Torque passes from a gripper's pivot shaft to a flat swinging arm through this piece. Datum: the shaft's shoulder, outward.

1. The shaft's end is a 16.95 mm square with corners turned to 23 mm.
2. The arm's inner face lies at 15 mm. The arm is 8 mm thick, with four 6.6 mm holes on a 34 mm circle, in line with the square's flats, and four 6.05 mm dowel holes on a 37 mm circle, in line with its corners.
3. Up to 145 N·m must pass without relying on friction.
4. M6 screws come from the arm's side.
5. A fixed bearing housing has a recess 52 mm across that reaches to 3 mm from the datum; use it to keep dust out.
6. 800 a year.

Friction may not count, so the drive is positive at both faces: a 17 mm broached square on the shaft, and two 6 mm dowels into the arm. Each dowel carries 145 N·m / 37 mm = 3.9 kN, or 139 MPa in shear. Two are enough, and they use one diagonal of the arm's four holes.

The dowel holes lie outside the square's corners, with 3.5 mm of metal inside and outside them. Four M6 threads sit between, over the flats.

The body is 303 bar, 50 mm across and 15 mm long, turned and bored in one chucking. Its inner end runs in the housing's recess with 1 mm all round, as a simple labyrinth. The bore has a small chamfer at that end. The dowel holes are reamed 0.02 mm under size, so the dowels stay in the hub.

The model, in FreeCAD:

```python
"""Hub."""

import FreeCAD as App
import Part
from FreeCAD import Vector
from math import cos, radians, sin

LEAD_IN = 0.5


def polar(r, angle, about=(0, 0)):
    return (about[0] + r * cos(radians(angle)), about[1] + r * sin(radians(angle)))


def circle_of(d, count, start=0):
    return [polar(d / 2, start + k * 360 / count) for k in range(count)]


DOWEL_PRESS = 0.02  # undersize reamers
SQUARE = 17
HUB_D, HUB_Y, HUB_PCD = 50, 161, 34
HUB_SCREWS = circle_of(HUB_PCD, 4)
HUB_DOWEL_D = 6
ARM_DOWELS = circle_of(37, 4, 45)  # holes on both diagonals, so that a hub goes on its square any way round
HUB_DOWELS = ARM_DOWELS[::2]
ARM_Y = 176

HUB_LONG = ARM_Y - HUB_Y


def holes(points, d):
    """Through holes along Z."""
    return [Part.makeCylinder(d / 2, HUB_LONG + 2, Vector(x, y, -1)) for x, y in points]


c = LEAD_IN
hub = Part.makeCone(HUB_D / 2 - c, HUB_D / 2, c)
hub = hub.fuse(Part.makeCylinder(HUB_D / 2, HUB_LONG - c, Vector(0, 0, c))).removeSplitter()
hub = hub.cut(Part.makeBox(SQUARE, SQUARE, HUB_LONG, Vector(-SQUARE / 2, -SQUARE / 2, 0)))
hub = hub.cut(Part.makeCone(SQUARE / 2 + c, (SQUARE - c) / 2, 1.5 * c))
hub = hub.cut(holes(HUB_SCREWS, 6) + holes(HUB_DOWELS, HUB_DOWEL_D - DOWEL_PRESS))

result = hub
Part.show(result)
```
